After an overload trip, an operator on the floor resets an overhead motor starter by pulling a lever down with a hooked pole, using 50 N at most. The lever turns on a 7 mm pin that leaves 2.4 mm for its thickness and lies 23 mm behind the front face of the 1.5 mm cover; it comes out through a slot 3.2 mm wide, from 8 mm above the pin to 77 mm below, and has to press a button back by about 4.5 mm, whose face lies 9 mm behind the pin and 22 to 38 mm below it. A pull spring, 36 mm between its hooks and anchored 68 mm above the pin and 8 mm in front, must bring it back unaided, clear of the button; 1,500 a year, for dry rooms.

The lever turns a downward pull outside the cover into a push inward. The pole's eye is centred 44 mm in front of the pin and the round toe 27.5 mm below it, so 50 N gives 50 x 44 / 27.5 = 80 N at the button. A swing of 12 degrees moves the toe 5.7 mm. The first 1.2 mm is free, so a resting lever never holds the button down.

It is flat, so it is laser-cut from DC01 and zinc plated. At 2 mm thick it has 0.6 mm to each side in the slot. All the forces lie in the plane of the plate, where it is deep and stiff.

The outer part runs down to a heel that lies behind the cover's skin below the slot. That heel is the rest stop. The spring hooks on 8 mm in front of the pin and 32 mm above it, so its upward pull lifts the outer end. The 23 mm eye keeps a rim of at least 4.5 mm.

The part in build123d (millimetres):

```python
"""Reset lever, flat on XY: x runs back from the cover's front face, y up from the cover's lower edge; the pin is at (23, 96)."""

from build123d import *

SKIN = 1.5
PAN_Y = 96
PIVOT_HOLE = 7.3
SPRING_EYE = 5
SPRING_HOLE = 3
RESET_AT = (23, 96)
RESET_T = 2
RESET_TAIL = (-8, 32)
RESET_GAP = 1.2
RESET_RING_AT = (-21, 86)
RESET_RING_D = 23
CONTACTOR_Z = 150
TERMINAL_Y = 31
LINK_PITCH, HEATER_Y = 18, 20
TRIP_Y = -11
BUTTON_H = 64
RESET_EYE = (RESET_AT[0] + RESET_TAIL[0], RESET_AT[1] + RESET_TAIL[1])
RELAY_Z = CONTACTOR_Z - TERMINAL_Y - LINK_PITCH - HEATER_Y
RESET_TOE = (PAN_Y - BUTTON_H - 5 - RESET_GAP, RELAY_Z + TRIP_Y - 1.5)


def holes(d, places):
    """Round holes in the sketch at hand."""
    with Locations(*places):
        Circle(d / 2, mode=Mode.SUBTRACT)


def arm(p, q, width):
    """A round-ended bar from p to q in the sketch at hand."""
    SlotCenterPoint((Vector(p) + Vector(q)) / 2, q, width)


def outline(points, r):
    """A polygon with rounded corners in the sketch at hand."""
    with BuildSketch() as shape:
        Polygon(*points, align=None)
        fillet(shape.vertices(), r)
    add(shape.sketch)


with BuildPart() as lever:
    with BuildSketch():
        outline([(SKIN, 22), (SKIN, 11), (10, 11), (14, 50), (18, 103), (-30, 102), (-37, 95), (-37, 75)], 1)
        arm(RESET_AT, RESET_EYE, 2 * SPRING_EYE)  # inner part
        arm(RESET_AT, RESET_TOE, 10)
        arm((10, RESET_TOE[1]), RESET_TOE, 10)
        outline([(10, RESET_TOE[1]), RESET_TOE, RESET_AT, (10, RESET_AT[1])], 1)
        with Locations(RESET_AT):
            Circle(8)
        holes(RESET_RING_D, [RESET_RING_AT])
        holes(PIVOT_HOLE, [RESET_AT])
        holes(SPRING_HOLE, [RESET_EYE])
    extrude(amount=RESET_T)

result = lever.part
```
